A spraying boom slews on a bearing that stands above its carriage, and this part joins the two. Below it lies a plate 12 mm thick with a central hole of 295.6 mm, carried by two beams 70 mm wide whose centrelines are 400 mm apart. Above it, with its underside 60 mm over that plate, comes a round flange of 420 mm, into which sixteen M16 screws go on a circle of 270 mm. Hoses run down the middle, and a stop post stands outside, its inner face 250 mm from the axis. The boom tips the bearing with up to 14 kN m, twists it with 7 kN m and weighs about 7 kN. It works outdoors in wet concrete dust; 20 are needed a year.

The part has to carry tipping and twist over a height of only 60 mm and leave the middle open. A ring does both, so I saw it from S355 tube and weld it at both ends.

The diameter of 355.6 mm puts the wall outside the screw circle, with 339.6 mm inside, and leaves 32 mm of flange outside for the weld. At the beams the wall stands 170 to 178 mm from the axis, so it lands on them, since they begin at 165 mm. The stop post stays 72 mm away.

The wall is 8 mm. Its section modulus is π/4 × 347.6² × 8 = 759,000 mm³, so 14 kN m gives 18 MPa, and the twist adds about 5 MPa of shear. Strength is ample. The two square saw cuts are all the work it needs, because the bearing's seat is machined on the flange.

CAD program (CadQuery, mm):

```python
"""Pedestal tube."""

import cadquery as cq

DECK = 780
PEDESTAL_PLATE = (470, 450, 12)
PEDESTAL_TUBE = (355.6, 8)
PEDESTAL_FLANGE = (420, 22)
RING_Z = 874
PEDESTAL_HEIGHT = RING_Z - PEDESTAL_FLANGE[1] - DECK - PEDESTAL_PLATE[2]

result = (
    cq.Workplane("XY")
    .circle(PEDESTAL_TUBE[0] / 2)
    .circle(PEDESTAL_TUBE[0] / 2 - PEDESTAL_TUBE[1])
    .extrude(PEDESTAL_HEIGHT)
)
```
